The rotor shaft of a 1.5 kW servo motor is also its output. Stations are in mm from the flange face, positive to the rear.

- Coupling: plain 24 h6 end, −55 to −5.
- Lip seal: 30 mm track, about −3 to 4.
- Front bearing: 30 mm bore, 7.5 to 23.5; it fixes the shaft both ways and is pushed on from the front end.
- Rotor core with end rings: 34 mm bore, 29.5 to 94.5, on a 10 × 8 × 56 key centred at 62.
- Rear bearing: 20 mm bore, 100 to 114.
- Brake hub: 17 mm bore, 120 to 132, with a 5 × 5 × 10 key.
- Encoder hub: 12 mm bore, from 143, held by an M5 screw and clocked to the core by a 3 mm pin at 146.5.
- Loads: 42 N m; at the tip 980 N radial and 490 N axial.
- 4,000 rpm; 6,000 made a year.

Everything is threaded on from one end or the other, so the diameters fall away on both sides of a 38 mm collar. The collar is the shoulder for the front bearing on one side and for the core on the other.

C45 steel bar is turned and then ground on its seats. The highest nominal stress is in the 24 mm end at its step: 980 N × 50 mm gives 36 MPa in bending, with 15 MPa of shear from 42 N m. C45 takes that easily.

The seal's track is 29.96 mm, just under the bearing's 30.01 mm journal, so the bearing slips over it without scoring. It is induction hardened against the lip. A circlip groove ahead of the bearing completes the axial hold, and a second one secures the brake hub.

Both keyways and the encoder pin's slot lie in line, so the encoder hub keeps its angle to the rotor core. Centres in both ends serve for turning and grinding.

The model, in build123d:

```python
"""Shaft."""

import math
from build123d import *

draft = 1
lead_in = 0.5
pitch = {2.5: 0.45, 3: 0.5, 4: 0.7, 5: 0.8}
front_bearing = (30, 62, 16)
rear_bearing = (20, 47, 14)
front_bearing_at, rear_bearing_at = 7.5, 100
keeper_at = front_bearing_at + front_bearing[2]
sheet_t, sheets = 0.5, 120
stack_len = sheet_t * sheets
stack_at = 32
end_ring_t = 2.5
core_seat_d = 34
core_key, core_key_depth = (56, 10, 8), 5  # DIN 6885 A
shaft_d, shaft_play, shaft_out, shaft_step_at = 24, 0.01, 55, -5
journal_fit = 0.01
collar_d = 38
collar_end = stack_at - end_ring_t
core_seat_end = stack_at + stack_len + end_ring_t + 1.5
rear_shoulder_d = 26
hub_seat_d, hub_fit = 17, 0.02  # the brake's hub is shrunk on
tail_d, tail_play, tail_at, tail_end = 12, 0.03, 143, 149
tail_tap_depth = 11
hub_pin = (3, 10)
hub_pin_r = 4.8
tail_slot_w, tail_slot_at, tail_slot_r = hub_pin[0] + 0.05, 144.5, hub_pin_r - 0.2
front_clip = (28.6, 1.5, 36.5)  # DIN 471 30: groove, thickness, outside
hub_clip = (16.2, 1, 21.5)  # DIN 471 17
hub_key, hub_key_depth = (10, 5, 5), 3  # DIN 6885 A
hub_at, hub_len = 120, 12
hub_end = hub_at + hub_len
down = (Align.CENTER, Align.CENTER, Align.MAX)


def lean(height, angle=draft):
    return height * math.tan(math.radians(angle))


def section(points):
    """Half of a round shape, from its (radius, z) corners; a third number rounds that corner."""
    with BuildSketch(Plane.XZ) as sketch:
        with BuildLine():
            Polyline(*[point[:2] for point in points], close=True)
        make_face()
        for r, z, radius in (point for point in points if len(point) == 3):
            fillet(sketch.vertices().sort_by_distance((r, z, 0))[0], radius)
    return sketch.sketch


def tapped(d, depth):
    """A blind tapped hole that goes down from z = 0: the thread, and the tap drill's hole and point below it."""
    core, floor = (d - pitch[d]) / 2, -depth - 1.5 * pitch[d]
    with BuildPart() as hole:
        revolve(section([(0, 0), (d / 2, 0), (d / 2, -depth), (core, -depth), (core, floor), (0, floor - lean(core, 31))]), Axis.Z)
    return hole.part


def on_top(x, z, height):
    """A place at that height above the shaft's axis, looking up along Y."""
    return Location(Plane(origin=(x, height, z), x_dir=(0, 0, 1), z_dir=(0, 1, 0)))


def shaft_outline():
    """(radius, z) from the front tip to the rear one, without the circlips' grooves."""
    end_r, track_r, front_r, rear_r = (shaft_d - shaft_play) / 2, (front_bearing[0] - 0.04) / 2, (front_bearing[0] + journal_fit) / 2, (rear_bearing[0] + journal_fit) / 2
    core_seat_r, hub_r, tail_r, rear_end = core_seat_d / 2, (hub_seat_d + hub_fit) / 2, (tail_d - tail_play) / 2, rear_bearing_at + rear_bearing[2] + 1
    c = lead_in
    return [(end_r - 1, -shaft_out), (end_r, 1 - shaft_out), (end_r, shaft_step_at), (track_r - c, shaft_step_at), (track_r, shaft_step_at + 1.5), (track_r, front_bearing_at - 1),
            (front_r, front_bearing_at - 0.5), (front_r, keeper_at), (collar_d / 2, keeper_at), (collar_d / 2, collar_end), (core_seat_r, collar_end), (core_seat_r, core_seat_end - 1),
            (core_seat_r - c, core_seat_end), (rear_shoulder_d / 2, core_seat_end), (rear_shoulder_d / 2, rear_bearing_at), (rear_r, rear_bearing_at), (rear_r, rear_end),
            (rear_r - 0.1, rear_end + 1), (rear_r - 0.1, hub_at), (hub_r, hub_at), (hub_r, hub_end + 2), (hub_r - 0.1, hub_end + 3), (hub_r - 0.1, tail_at - c), (hub_r - c, tail_at),
            (tail_r, tail_at), (tail_r, tail_end - c), (tail_r - c, tail_end)]


clip_grooves = [(front_clip[0], front_bearing_at - front_clip[1] - 0.1, front_bearing_at), (hub_clip[0], hub_end, hub_end + hub_clip[1] + 0.1)]
keyways = [(stack_at + stack_len / 2, core_seat_d / 2 - core_key_depth, core_key), (hub_at + hub_len / 2, hub_seat_d / 2 - hub_key_depth, hub_key)]
centre_hole_d, tail_centre_d = 4, 6.4  # 60 degree centres


def centre_depth(d):
    return d / 2 / math.tan(math.radians(30))


with BuildPart() as part:
    revolve(section([(0, centre_depth(centre_hole_d) - shaft_out), (centre_hole_d / 2, -shaft_out), *shaft_outline(), (0, tail_end)]), Axis.Z)
    for d, start, end in clip_grooves:
        revolve(section([(d / 2, start), (d / 2 + 3, start), (d / 2 + 3, end), (d / 2, end)]), Axis.Z, mode=Mode.SUBTRACT)
    # Keyways for the rotor core and the brake hub, and the slot for the encoder hub's pin, all in line
    for at, floor, (length, width, height) in keyways:
        with BuildSketch(on_top(0, at, floor)):
            SlotOverall(length, width)
        extrude(amount=height, mode=Mode.SUBTRACT)
    with BuildSketch(on_top(0, tail_end, tail_slot_r)):
        RectangleRounded(2 * (tail_end - tail_slot_at), tail_slot_w, 1.25)
    extrude(amount=hub_pin[0], mode=Mode.SUBTRACT)
    with Locations((0, 0, tail_end)):
        add(tapped(5, tail_tap_depth), mode=Mode.SUBTRACT)
        Cone(0, tail_centre_d / 2, centre_depth(tail_centre_d), align=down, mode=Mode.SUBTRACT)

result = part.part
```
